A gripper's push rod works two jaws, each through one of these.
- Pin centres: 23.5 mm apart.
- At the rod: a hardened 4 mm dowel through a 5 mm thick tongue, with one link on each side of it.
- At the jaw: a 5.93 mm stainless pin, which the link swings on as the jaw opens by 41.5°.
- Room: each jaw's pocket leaves 4.5 mm beside the tongue.
- Load: 1500 N on the rod, and 2800 N at its drive's peak, shared by both links. They lean up to 34° from its line, so each sees 900 N, and 1690 N at the peak.
- Open to sea water, with no grease that lasts.
- 40 a year.

Both eyes rub on steel pins in sea water, so the link itself has to be the bearing. Phosphor bronze does that without bushes, for which eyes this small have little room.

It is a flat bar, 4 mm thick, which leaves 0.5 mm in the pocket. The ends are rounded to 5 mm radius at the rod and 6 mm at the jaw. That leaves about 24 mm² of metal beside either hole, at 38 N/mm² under 900 N. The 4 mm dowel presses its eye with 56 N/mm², the larger pin with 38. The peak's 1690 N raise these three to 72, 106 and 71 N/mm², still under the 130 or so at which even annealed phosphor bronze yields.

The outline is laser-cut from sheet, which needs no tool for 40 pieces. A laser's edge is too rough to bear on, so both eyes are drilled afterwards. The larger is reamed to 6 mm for 0.07 mm of play; the smaller stays at 4.1 mm.

CAD program (FreeCAD, mm):

```python
"""Jaw link."""

import math
import FreeCAD as App
import Part
from FreeCAD import Vector

JAW_PIN_D = 6
JAW_LINK_L = 23.5
JAW_LINK_T = 4
SMALL_END_R = 5
PIN_END_R = 6

# The straight sides are tangent to both round ends
turn = math.acos((SMALL_END_R - PIN_END_R) / JAW_LINK_L)
c, s = math.cos(turn), math.sin(turn)
a = Vector(SMALL_END_R * c, -SMALL_END_R * s, 0)
b = Vector(JAW_LINK_L + PIN_END_R * c, -PIN_END_R * s, 0)
d = Vector(b.x, -b.y, 0)
e = Vector(a.x, -a.y, 0)

outline = Part.Wire([
    Part.LineSegment(a, b).toShape(),
    Part.Arc(b, Vector(JAW_LINK_L + PIN_END_R, 0, 0), d).toShape(),
    Part.LineSegment(d, e).toShape(),
    Part.Arc(e, Vector(-SMALL_END_R, 0, 0), a).toShape(),
])
link = Part.Face(outline).extrude(Vector(0, 0, JAW_LINK_T))

link = link.cut(Part.makeCylinder(4.1 / 2, JAW_LINK_T))
link = link.cut(Part.makeCylinder(JAW_PIN_D / 2, JAW_LINK_T, Vector(JAW_LINK_L, 0, 0)))

result = link
Part.show(result)
```
